Wanted: the roof panel of a driverless truck's body, 120 a year, with a tooling budget of about €2,000.

Datum: centre line x, mast front y, floor z.

- It rests on a steel plate at z 941, x ±110, y 620 to 935, with ears out to x ±138 at y 896 to 924. A steel foot plate lies over it at z 945, and its screws must not squeeze the panel. They pass through 21 mm washers, 4 mm thick, at x ±80, y 645 and 745, and at x ±125, y 910.
- Cables need a 50 mm opening at x 0, y 897.
- Two stop buttons stand on 52 mm steel bases at x ±290, y 847.
- Side panels meet it at x ±345. Their tops follow a crown of R1,000 across and R1,750 along, peak z 968 at y 730.
- Front and rear panels end just below z 784. At that height the body's outside lies at y 218 and 980, and it leans 1.1° and 2.5° inward.
- Two lines along the crown at x ±275 are wanted for looks.

At 120 a year and €2,000 I vacuum-form it in ABS. The program shows an even wall of 4 mm, the space between the steel plate at 941 and the foot plate at 945, but the sheet thins as it is formed. It stretches over about 1.5 times the area of the form's mouth, so 4 mm sheet ends at about 2.7 mm on average. It thus stays thinner than the 4 mm washers, and the screws can't squeeze it. Soft foam tape on the steel plate takes up the play and holds the roof against the foot plate. The crown is cut flat at 945 there and blends in with R30.

The front and rear walls keep the body's lean, 1.1° and 2.5°, and that is also the draft that frees the roof from its form. As 1.1° alone is little for vacuum forming, the roof lies tipped by 0.7° in a female form, which gives both walls 1.8°, and the plastic shrinks away from them as it cools. The sides are simply trimmed at x 343.4, for a 1.6 mm seam.

The openings are routed or drilled. The washer holes are 22 mm, so the 21 mm washers carry the screws' force and the plastic can creep and grow. The button holes are 56, with 2 mm all round the bases. The two lines are grooves 1 mm deep, so the roof stays one piece.

The part in build123d (millimetres):

```python
"""Roof."""

import math
from functools import cache
from build123d import *

SIDES = (-1, 1)
UP = (0, 0, 1)
EAST = (1, 0, 0)
UNDER = (Align.CENTER, Align.CENTER, Align.MAX)
HALF_W = 470
TAIL_Y = 1015
DECK_TOP = 205
DECK_T = 20
DECK_Z = DECK_TOP - DECK_T
STOP_BUTTON = (290, 847)
RISER_D = 52
BODY_X, BODY_Y, BODY_R = 402, (207, 1005), (55, 80)
SIDE_LEAN, FRONT_LEAN, REAR_LEAN = 1.5, 1.1, 2.5
CROWN_Y, CROWN_Z, CROWN_R, SHOULDER_R, ROOF_TOP, FLAT_R = 730, 968, (1000, 1750), 45, 945, 30
COVER_T = 4
SEAM = 1.6
SPLIT_X = 345
ROOF_Z = 784
ROOF_GROOVE_X = 275
POST_Y = 902
POST_DUCT_Y, POST_DUCT_D = POST_Y - 5, 50
LID_SCREWS = [(s * 80, y) for s in SIDES for y in (645, 745)]
POST_SCREWS, LID_WASHER_D = [(s * 125, 910) for s in SIDES], 21  # 4 mm washers, thicker than the formed sheet, keep the screws' force off the plastic
MAST_TOP = 2100


def at(point, way=UP):
    """A place whose z axis looks along way."""
    return Location(Plane(origin=point, z_dir=way))


def level(spots, z):
    return [(x, y, z) for x, y in spots]


def both(half):
    """The corners of an outline's right half, followed by their mirror images."""
    return [*half, *[(-c[0], *c[1:]) for c in reversed(half)]]


def rectangle(u0, u1, v0, v1, r=0):
    return [(u0, v0, r), (u1, v0, r), (u1, v1, r), (u0, v1, r)]


def course(corners, closed=True):
    """Lines and arcs through corners (u, v) or (u, v, radius)."""
    points, count, stations = [Vector(c[0], c[1]) for c in corners], len(corners), []
    for k, (p, c) in enumerate(zip(points, corners)):
        if len(c) < 3 or not c[2]:
            stations.append((p,))
            continue
        a, b = (points[k - 1] - p).normalized(), (points[(k + 1) % count] - p).normalized()
        half = math.acos(a.dot(b)) / 2
        leg = c[2] / math.tan(half)
        stations.append((p + a * leg, p + (a + b).normalized() * (c[2] / math.sin(half) - c[2]), p + b * leg))
    edges = []
    for here, following in zip(stations, stations[1:] + stations[:closed]):
        if len(here) == 3:
            edges.append(Edge.make_three_point_arc(*here))
        if (following[0] - here[-1]).length > 1e-6:
            edges.append(Edge.make_line(here[-1], following[0]))
    return edges


def profile(corners, plane=Plane.XY):
    """The face inside the corners, looking along the plane's normal."""
    face = Face(Wire(course(corners)))
    return plane * (face if face.normal_at().Z > 0 else -face)


def across(y):
    """The plane of x and z at y; it looks forward."""
    return Plane.XZ.offset(-y)


def holes(spots, way, d, depth):
    """Plain holes into a face that looks along way."""
    with Locations(*[at(p, way) for p in spots]):
        Cylinder(d / 2, depth, align=UNDER, mode=Mode.SUBTRACT)


def block(x0, x1, y0, y1, z0, z1, r=0, mode=Mode.ADD):
    """A block with rounded upright edges."""
    extrude(profile(rectangle(x0, x1, y0, y1, r), Plane.XY.offset(z0)), amount=z1 - z0, mode=mode)


def side_x(z, wall=0):
    return BODY_X - wall - (z - DECK_TOP) * math.tan(math.radians(SIDE_LEAN))


def front_y(z, wall=0):
    return BODY_Y[0] + wall + (z - DECK_TOP) * math.tan(math.radians(FRONT_LEAN))


def rear_y(z, wall=0):
    return BODY_Y[1] - wall - (z - DECK_TOP) * math.tan(math.radians(REAR_LEAN))


def crown_turn(face):
    """Sweeps a section across the roof along the roof's length."""
    axis = Axis((0, CROWN_Y, CROWN_Z - CROWN_R[1]), EAST)
    return Solid.revolve(face.rotate(axis, -50), 100, axis)


@cache
def hull(wall=0):
    """The body that all covers are cut from: leaning walls, a crowned roof with a flat for the foot plate, round shoulders."""
    low, high, r = DECK_Z, CROWN_Z + 20, CROWN_R[0] - wall
    eaves = CROWN_Z - CROWN_R[0] + math.sqrt(r ** 2 - HALF_W ** 2)
    with BuildSketch(across(CROWN_Y)) as section:
        with BuildLine():
            ThreePointArc((-HALF_W, eaves), (0, CROWN_Z - wall), (HALF_W, eaves))
            Polyline((HALF_W, eaves), (HALF_W, 0), (-HALF_W, 0), (-HALF_W, eaves))
        make_face()
    with BuildPart() as body:
        extrude(profile([(front_y(low, wall), low), (rear_y(low, wall), low), (rear_y(high, wall), high), (front_y(high, wall), high)], Plane.YZ), amount=HALF_W, both=True)
        extrude(profile(both([(side_x(z, wall), z) for z in (0, MAST_TOP)]), across(TAIL_Y)), amount=TAIL_Y, mode=Mode.INTERSECT)
        for end, radius in zip((0, -1), BODY_R):
            corners = body.edges().filter_by(lambda e: e.length > 700 and abs(e.tangent_at().Z) > 0.9 and abs(e.center().X) > CENTRE_X).sort_by(Axis.Y)
            fillet(corners[:2] if end == 0 else corners[-2:], radius - wall)
        add(crown_turn(section.sketch.face()), mode=Mode.INTERSECT)
        fillet(body.faces().sort_by(Axis.Z)[-1].edges(), SHOULDER_R - wall)
        split(bisect_by=Plane.XY.offset(ROOF_TOP - wall), keep=Keep.BOTTOM)
        fillet(body.faces().sort_by(Axis.Z)[-1].edges(), FLAT_R - wall)
    return body.part


@cache
def shell():
    with BuildPart() as skin:
        add(hull())
        add(hull(COVER_T), mode=Mode.SUBTRACT)
    return skin.part


GROOVE_R, GROOVE_DEPTH = 1.5, 1
CENTRE_X = SPLIT_X - SEAM
BUTTON_HOLE = RISER_D + 4
GROOVE_Z = CROWN_Z - CROWN_R[0] + math.sqrt(CROWN_R[0] ** 2 - ROOF_GROOVE_X ** 2) + GROOVE_R - GROOVE_DEPTH

with BuildPart() as roof:
    add(shell())
    block(-CENTRE_X, CENTRE_X, 0, TAIL_Y, ROOF_Z, MAST_TOP, mode=Mode.INTERSECT)
    holes([(s * STOP_BUTTON[0], STOP_BUTTON[1], CROWN_Z) for s in SIDES], UP, BUTTON_HOLE, 100)
    holes([(0, POST_DUCT_Y, ROOF_TOP)], UP, POST_DUCT_D, 10)
    holes(level(LID_SCREWS + POST_SCREWS, ROOF_TOP), UP, LID_WASHER_D + 1, 10)
    for s in SIDES:
        add(crown_turn(across(CROWN_Y) * Pos(s * ROOF_GROOVE_X, GROOVE_Z) * Face(Wire.make_circle(GROOVE_R))), mode=Mode.SUBTRACT)

result = roof.part
```
